Foot of a magnetic gripper: it holds two steel pole shoes and guides the magnet above them. Datum: middle of the joint face under the barrel, z up; mm.
- Pole shoes 19 x 4.5 x 3.8, corners 0.8, at y ±4, working faces at z -22.2. Each has a 1.5 hole along x, 1.76 above its working face and 2.04 ±0.02 below its back. A slotted spring pin ISO 8752, 1.5 x 5, enters each end of each hole through the housing's wall. They pull 46 N together and must be replaceable from below.
- Magnet carrier 17.6 x 15.6 within a 20 circle. It descends 10 and must stop with its rim at z -17.8, under 320 N, on a non-magnetic floor.
- Stem guide flange, 22.2 diameter, presses on the joint face with 283 N.
- Barrel: M3 screws at (11.7, -11.7) and (-11.7, 11.7), reaching 5.2 in; dowel holes of 2.5 at (12, 12) and (-10.5, -12); vent at (6.8, -10.7).
- Soft pad, its top face at z -15.4, with a 23 square opening and two inner lips, 1 deep and 1.9 high, z -18.85 to -16.95.
- Accessories: four M2.5 on 16 x 26.5, from below.

The housing surrounds a magnetic circuit, so it must be non-magnetic. 6061-T6 meets that and mills well from bar in two set-ups, with the pin holes cross-drilled in a jig.

From above comes an 18 x 16 pocket, 17.8 deep, with 0.2 of play at each flat of the carrier. Its corners of 3.2 radius admit a stout cutter. From below come two blind pockets, 3.5 deep, with 0.05 of play round the shoes. The 0.6 web left between them is both the shoes' seat and part of the magnet's stop. The carrier's long sides land beside the shoe pockets, on solid metal.

The 1.5 pin holes run right through the nose, so a punch can drive the pins out. They lie 0.04 higher than the shoes' holes, and the pins therefore draw the shoes onto their seats. For this the nose's holes must lie 2.00 ±0.02 below the seats, so the drilling jig locates on the seats; with the shoes' own ±0.02 the draw then stays between 0 and 0.08.

A 23 square nose, 6.5 high, has side grooves 2 wide and 1.2 deep for the pad's lips. A groove 1 deep in the joint face lets the pocket breathe. One dowel stands off the diagonal, so the housing fits only one way.

The model, in CadQuery:

```python
"""Lower housing. Origin in the middle of the nose's face."""

import math
import cadquery as cq

M2_5 = (2.5, 0.45, 2.05)
M3 = (3, 0.5, 2.5)
POINT = 118  # angle of a drill's point
MOUTH = 0.2  # chamfer at a hole's mouth
REAM_STOCK = 0.2  # a reamed hole is drilled so much smaller
REAM_RUN = 0.6  # and so much deeper
SIDE = 30
CORNER = 1
HOUSING_H = 15.4
NOSE_H = 6.5
SHOE_PROUD = 0.3
TIE = 11.7
TIES = [(TIE, -TIE), (-TIE, TIE)]
TIE_THREAD, TIE_DRILLED = 6.5, 8
DOWEL_D = 2.5
DOWEL_AT, DOWEL_KEY = 12, 1.5  # one stands off the diagonal, so that the lower housing fits one way only
DOWELS = [(DOWEL_AT, DOWEL_AT), (DOWEL_KEY - DOWEL_AT, -DOWEL_AT)]  # locate the barrel on the lower housing
DOWEL_TIGHT = DOWEL_D - 0.02
DOWEL_DEPTH = 3.5
EDGE = 0.3  # chamfer on edges that are handled or led in
RISER_AT = (6.8, -10.7)
RISER_D = 2
SHOULDER_EDGE = 0.5
NOSE = 23
GROOVE_FROM, GROOVE_W, GROOVE_DEPTH = 3, 2, 1.2  # hold the pad; from the nose's face
FOOT_PATTERN = (16, 26.5)  # M2.5 accessory holes in the shoulder
FOOT_THREAD, FOOT_DRILLED = 5, 7
CHAMBER = (18, 16)  # pocket in which the carrier slides
CHAMBER_R = 3.2
BREATHER_DEPTH = 1  # groove from the chamber to the riser
SHOE_L, SHOE_W, SHOE_H, SHOE_R = 19, 4.5, 3.8, 0.8
SHOE_PITCH = 8
SHOE_PLAY = 0.05  # on each side, dry, so that a worn shoe comes out
SHOE_SEAT = SHOE_H - SHOE_PROUD  # depth of its blind pocket
WEB = 0.6  # shuts the chamber over the shoes, and is their seat
CHAMBER_FLOOR = SHOE_SEAT + WEB  # the ON stop: the carrier's rim lands on it
SHOE_PIN_Z = 1.5  # above the nose's face
PIN_D = 1.5
FOOT = (True, True, False)
FOOT_HOLES = [(i * FOOT_PATTERN[0] / 2, j * FOOT_PATTERN[1] / 2) for i, j in ((1, 1), (-1, 1), (-1, -1), (1, -1))]
SHOES_Y = (SHOE_PITCH / 2, -SHOE_PITCH / 2)


def point_of(diameter):
    """Length of a drill's point."""
    return diameter / 2 / math.tan(math.radians(POINT / 2))


def hole(*steps, mouth=MOUTH):
    """A hole down from z = 0, in steps of (diameter, depth), with a chamfered mouth and a drill's point."""
    first, last = steps[0][0] / 2, steps[-1]
    outline, top = [(0, 0)] + [(first + mouth, 0)] * bool(mouth), mouth
    for diameter, depth in steps:
        outline += [(diameter / 2, -top), (diameter / 2, -depth)]
        top = depth
    outline.append((0, -last[1] - point_of(last[0])))
    return cq.Workplane("XZ").polyline(outline).close().revolve(360, (0, 0, 0), (0, 1, 0))


def tapped(thread, depth, drilled):
    return hole((thread[0], depth), (thread[2], drilled))


def pilot_of(diameter):
    """The stock drill that goes before a reamer."""
    return round(diameter - REAM_STOCK, 1)


def reamed(diameter, depth, mouth=EDGE):
    return hole((diameter, depth), (pilot_of(diameter), depth + REAM_RUN), mouth=mouth)


top = NOSE_H + HOUSING_H
within = cq.selectors.BoxSelector((-10, -10, -1), (10, 10, top + 1))  # edges of the pockets, not of the outside

housing = (
    cq.Workplane("XY", origin=(0, 0, NOSE_H))
    .box(SIDE, SIDE, HOUSING_H, centered=FOOT)
    .edges("|Z")
    .chamfer(CORNER)
    .faces("<Z")
    .edges()
    .chamfer(SHOULDER_EDGE)
)
nose = cq.Workplane("XY").box(NOSE, NOSE, NOSE_H, centered=FOOT).edges("|Z").chamfer(CORNER)
grooves = (
    cq.Workplane("XY", origin=(0, 0, GROOVE_FROM))
    .pushPoints([(-NOSE / 2, 0), (NOSE / 2, 0)])
    .box(2 * GROOVE_DEPTH, NOSE, GROOVE_W, centered=FOOT)
)
housing = housing.union(nose).cut(grooves)

# magnet chamber
chamber = (
    cq.Workplane("XY", origin=(0, 0, CHAMBER_FLOOR))
    .box(*CHAMBER, top, centered=FOOT)
    .edges("|Z")
    .fillet(CHAMBER_R)
)
housing = housing.cut(chamber).faces(">Z").edges(within).chamfer(EDGE)
breather = (
    cq.Workplane("XY", origin=(RISER_AT[0], RISER_AT[1] / 2, top))
    .slot2D(RISER_D - RISER_AT[1], RISER_D, 90)
    .extrude(-BREATHER_DEPTH)
)
housing = housing.cut(breather)

# pockets for the shoes
pockets = (
    cq.Workplane("XY")
    .pushPoints([(0, y) for y in SHOES_Y])
    .box(SHOE_L + 2 * SHOE_PLAY, SHOE_W + 2 * SHOE_PLAY, SHOE_SEAT, centered=FOOT)
    .edges("|Z")
    .fillet(SHOE_R)
)
housing = housing.cut(pockets).faces("<Z").edges(within).chamfer(EDGE)
pins = (
    cq.Workplane("YZ")
    .pushPoints([(y, SHOE_PIN_Z) for y in SHOES_Y])
    .circle(PIN_D / 2)
    .extrude(NOSE / 2, both=True)
)
housing = housing.cut(pins)

for x, y in TIES:
    housing = housing.cut(tapped(M3, TIE_THREAD, TIE_DRILLED).translate((x, y, top)))
for x, y in DOWELS:
    housing = housing.cut(reamed(DOWEL_TIGHT, DOWEL_DEPTH).translate((x, y, top)))
foot_hole = hole((M2_5[0], FOOT_THREAD), (M2_5[2], FOOT_DRILLED), mouth=0).rotate((0, 0, 0), (1, 0, 0), 180)
for x, y in FOOT_HOLES:
    housing = housing.cut(foot_hole.translate((x, y, NOSE_H)))

result = housing
```
